Needed: 500,000 compound gears a year for the second reduction in a micro servo. The gear turns freely on a 1.0 mm steel shaft at up to about 770 rpm, lightly greased. Heights are from the thrust collar of 1.6 mm radius on which it rests. Its driver is a 10-tooth acetal pinion: module 0.15, 25 degrees, shift +0.25, centres 4.2 mm, reaching from -0.2 to 1.0. The driver's own wheel, 6.9 mm across, turns under this gear with its top at -0.2, and the collar is cut open for it. It drives a 32-tooth acetal wheel, module 0.2, 25 degrees, shift -0.45, also at 4.2 mm, from 1.0 to 2.8. The output gear rests on top of it at 3.0 and passes thrust down through it. With the output jammed it carries about 9 mN m.

Centres and modules fix the teeth: 56 in all at module 0.15 gives a 46-tooth wheel, and 42 at module 0.2 gives a 10-tooth pinion. The wheel is 7.1 mm across and 0.8 mm thick, which leaves 0.2 mm to the wheel above. The pinion runs on up to 3.0 mm and carries the output gear.

With a 1.02 mm bore, only 0.34 mm of hub is left under the pinion's roots. PA6 flows into such a hub and runs well on acetal; the steel shaft backs it. The drawn sizes are those after conditioning, and the mould must allow for it: PA6 grows by about 0.5% as it takes up moisture, enough to use up the 0.015 mm of backlash at the wheel. At a jam the pinion's teeth push with 9 / 1.0 = 9 N. I estimate 44 MPa at their roots, against 45 to 50 at yield for conditioned nylon, so a jam test has to prove it.

It is injection moulded through three pin gates. They break off in dimples 0.3 mm deep at 2.1 mm radius, outside the thrust collar, so no stub rubs. The bore is countersunk at its lower end to find the shaft.

CAD program (build123d, mm):

```python
"""Second gear."""

import math
from build123d import *

DECK_SUNK = 11.15  # floor under the driver's wheel; this and the _Z heights count from the servo's bottom, but the gear is drawn from 0, on its collar
WHEEL_GAP = 0.15  # between that floor and the driver's wheel
LEAD_IN = 0.2
END_PLAY = 0.2  # of each stack of two gears; 0.1 to 0.3 at the limits
RUN_PLAY = 0.02
DIMPLE_D, DIMPLE_DEPTH, GATE_R, GATE_ANGLES = 0.7, 0.3, 2.1, (60, 180, 300)  # a gear's gates tear off in dimples, outside its thrust face; their stubs stay sunk, clear of the driver's wheel below
STAGE_2 = (0.15, 10, 46, 25, 0.25)
STAGE_3 = (0.2, 10, 32, 25, 0.45)
BACKLASH, ROOT_GAP, TIP_CUT = 0.05, 0.2, 0.16  # in modules: each gear's backlash, room under the tips, and what the pinions' tips are shortened by
GEAR_1_FACE = 0.8
GEAR_2_FACE = 0.8
GEAR_3_FACE = 1.8
GEAR_1_Z = DECK_SUNK + WHEEL_GAP
GEAR_2_Z = GEAR_1_Z + GEAR_1_FACE + END_PLAY
GEAR_3_Z = GEAR_2_Z + GEAR_2_FACE + END_PLAY
OUTPUT_Z = GEAR_3_Z + GEAR_3_FACE + END_PLAY
POT_SHAFT_D = 1.0


def level(z):
    return Plane.XY.offset(z)


def polar(r, angle):
    return r * math.cos(math.radians(angle)), r * math.sin(math.radians(angle))


def dimples():
    with BuildSketch() as outline:
        with Locations([polar(GATE_R, angle) for angle in GATE_ANGLES]):
            Circle(DIMPLE_D / 2)
    return outline.sketch


def involute_teeth(module, teeth, pressure_angle, shift, tip_r, root_r, first):
    """A spur gear's outline with fully rounded roots, and a tooth at the angle `first`."""
    alpha = math.radians(pressure_angle)
    base_r = module * teeth / 2 * math.cos(alpha)
    foot_r = max(base_r, root_r + 0.3 * module)
    at_base = (math.pi / 2 + 2 * shift * math.tan(alpha) - BACKLASH) / teeth + math.tan(alpha) - alpha
    radii = [foot_r + (tip_r - foot_r) * part for part in (0, 0.4, 1)]
    flank = [(r, math.degrees(at_base - math.tan(math.acos(base_r / r)) + math.acos(base_r / r))) for r in radii]
    foot, crest, step = flank[0][1], flank[-1][1], 360 / teeth
    with BuildSketch() as outline:
        with BuildLine():
            for at in (first + k * step for k in range(teeth)):
                ThreePointArc([polar(r, at - half) for r, half in flank])
                ThreePointArc([polar(tip_r, at + half) for half in (-crest, 0, crest)])
                ThreePointArc([polar(r, at + half) for r, half in flank])
                ThreePointArc(polar(foot_r, at + foot), polar(root_r, at + step / 2), polar(foot_r, at + step - foot))
        make_face()
    return outline.sketch


def pinion_tip(stage):
    module, teeth, _, _, shift = stage
    return module * (teeth / 2 + 1 + shift - TIP_CUT)


def wheel_tip(stage):
    module, _, teeth, _, shift = stage
    return module * (teeth / 2 + 1 - shift)


def root_under(stage, mating_tip):
    module, pinion, wheel, _, _ = stage
    return module * ((pinion + wheel) / 2 - ROOT_GAP) - mating_tip


def pinion_teeth(stage, toward):
    module, teeth, _, pressure_angle, shift = stage
    return involute_teeth(module, teeth, pressure_angle, shift, pinion_tip(stage), root_under(stage, wheel_tip(stage)), toward)


def wheel_teeth(stage, toward):
    module, _, teeth, pressure_angle, shift = stage
    return involute_teeth(module, teeth, pressure_angle, -shift, wheel_tip(stage), root_under(stage, pinion_tip(stage)), toward + 180 / teeth)


wheel = wheel_teeth(STAGE_2, 180)
face = GEAR_2_FACE
pinion = pinion_teeth(STAGE_3, 180)
height = OUTPUT_Z - GEAR_2_Z
shaft_d = POT_SHAFT_D

with BuildPart() as gear:
    extrude(wheel, face)
    extrude(level(face) * pinion, height - face)
    with Locations(Plane.YX):
        CounterSinkHole((shaft_d + RUN_PLAY) / 2, shaft_d / 2 + LEAD_IN, height, 90)
    extrude(dimples(), DIMPLE_DEPTH, mode=Mode.SUBTRACT)

result = gear.part
```
